Protective earth in this motor must run from the power plug to the metal frame without a solder joint or board track, with at least 0.5 mm² of metal all the way.

Coordinates: x across, y up from the motor axis, z rearwards from the mid-plane of the plug's blades. The plug comes from above and takes a blade 0.6 thick at x 6.35. The other blades end at y 29.0, the nearest at x 3.81; earth must touch first, and nothing may pass y 30. The socket's plastic reaches down to y 23.8 around the blades. The frame's rear face is at z -5.8, with an M3 screw at (16, 26.5), head 5.5 across. A circuit board of 23 radius lies at z -3.4 to -2.6.

Everything is later cast in epoxy, so nothing moves. Please plan for 50,000 a year.

One stamped and bent strip of 0.6 mm brass does the whole run, so there is no joint to fail except the screw.

The blade is 1 wide, which makes 0.6 mm² the smallest section. Its tip is at y 29.8, 0.8 beyond the others, so earth makes first and breaks last. The tip is chamfered 0.15 for the plug.

The strip has to get sideways to the screw without cutting through the socket's plastic. It therefore goes down to y 19.7 and runs across below the plastic as a strap 1.5 wide. At x 16 it turns up, steps forward to the frame's face outside the board's rim, and ends in an eye 5.6 across with a 3.2 hole, just covering the screw's head.

The bends have an inside radius of 0.6, one thickness, so the brass doesn't crack.

The part in build123d (millimetres):

```python
"""Earth lug. One strip from the receptacle's earth blade to the screw in the frame; z = 0 is the middle of the blades."""

from build123d import *

RESIN_Z = 42
EARTH_SCREW = (16, 26.5)
LUG_D, LUG_HOLE, LUG_W, LUG_STEP_Y, LUG_STRAP_Y = 5.6, 3.2, 1.5, 22.7, 19.7
POWER_Z = 47.8
EARTH_X, *POWER_PINS = [2.54 * (2.5 - k) for k in range(6)]  # earth, W, V, U, and two kept for a brake
POWER_PIN_W = 1
POWER_PIN_T = 0.6
POWER_TIP_Y = 29
EARTH_TIP_Y = POWER_TIP_Y + 0.8  # earth makes first and breaks last
PIN_CHAMFER = 0.15


def rounds(d, z0, z1, spots=((0, 0),), bore=0, taper=0, mode=Mode.ADD):
    """Discs or rings between two heights."""
    with BuildSketch(Plane.XY.offset(z0)) as circles:
        with Locations(*spots):
            Circle(d / 2)
            if bore:
                Circle(bore / 2, mode=Mode.SUBTRACT)
    extrude(circles.sketch, z1 - z0, taper=taper, mode=mode)


def holes(d, z0, z1, spots=((0, 0),), taper=0):
    rounds(d, z0, z1, spots, taper=taper, mode=Mode.SUBTRACT)


(x, y), half, foot = EARTH_SCREW, POWER_PIN_T / 2, RESIN_Z - POWER_Z
left = EARTH_X - POWER_PIN_W / 2
with BuildPart() as lug:
    with BuildSketch(), Locations((left, LUG_STRAP_Y)):
        Rectangle(POWER_PIN_W, EARTH_TIP_Y - LUG_STRAP_Y, align=Align.MIN)
        Rectangle(x - left, LUG_W, align=Align.MIN)
    extrude(amount=half, both=True)
    chamfer(lug.edges().group_by(Axis.Y)[-1], PIN_CHAMFER)
    with BuildSketch(Plane.YZ.offset(x)):
        with BuildLine():
            FilletPolyline((LUG_STRAP_Y, 0), (LUG_STEP_Y, 0), (LUG_STEP_Y, foot + half), (y, foot + half), radius=3 * half)
        trace(line_width=POWER_PIN_T)
    extrude(amount=LUG_W / 2, both=True)
    rounds(LUG_D, foot, foot + POWER_PIN_T, [EARTH_SCREW])
    holes(LUG_HOLE, foot, 0, [EARTH_SCREW])

result = lug.part
```
